On top of a spin coater a metal deck sits on a sheet-metal cover. Solvent spilt on the deck must not creep between them to the holes in the cover, as electrics lie below. Design the seal for this joint.

Datum: centre of the round opening; front −y; mm.
- Deck: 266 × 236, corner radius 6, opening 206.
- Cover: flat under the whole deck, opening 208.
- Four spacers, 10 across, hold the faces 1.0 apart at (±108, ±98). An M4 screw passes through each.
- Two sensors, 5 across, pass through at (±9, −114). The cover's holes for them are 6 across.
- The four screws should not have to give more than about 300 N each to close the joint.
- Contact with resist, acetone, PGMEA and isopropanol is brief.
- Quantity: 300 a year.

The spacers fix the gap at 1.0 mm, so the seal only needs to fill it with a steady squeeze. Cellular EPDM sheet of 1.5 mm is compressed by a third. At about 25 kPa over 28,400 mm² it pushes back with some 0.7 kN, or 180 N per screw. Solid rubber at that squeeze would push far harder.

The outline follows the deck, and the bore is 208 mm like the cover's, so nothing hangs into the opening. The holes match the 10 mm spacers and the 5 mm sensors, so the foam closes round both.

The weak place is in front of the sensor holes, where only 1.5 mm of foam is left to the edge. The cover's 6 mm holes take another 0.5 mm from below, so only 1.0 mm is held between both faces once fitted, and that is all that seals there. The strip also needs care in handling. Laser cutting makes the shape from sheet without a die.

CAD program (build123d, mm):

```python
"""Deck gasket."""

from build123d import *

def on_corners(width, depth, x=0, y=0):
    return [(x + i * width / 2, y + j * depth / 2) for j in (-1, 1) for i in (-1, 1)]


DECK_W = 266
DECK_D = 236
DECK_R = 6
DECK_SCREWS = on_corners(216, 196)
COVER_OPENING_D = 208
DECK_GASKET_T = 1.5
DECK_SPACER_D = 10
SENSORS = [(i * 9, -114) for i in (-1, 1)]
SENSOR_D = 5

with BuildPart() as gasket:
    with BuildSketch():
        RectangleRounded(DECK_W, DECK_D, DECK_R)
        Circle(COVER_OPENING_D / 2, mode=Mode.SUBTRACT)
        with Locations(*DECK_SCREWS):
            Circle(DECK_SPACER_D / 2, mode=Mode.SUBTRACT)
        with Locations(*SENSORS):
            Circle(SENSOR_D / 2, mode=Mode.SUBTRACT)
    extrude(amount=DECK_GASKET_T)

result = gasket.part
```
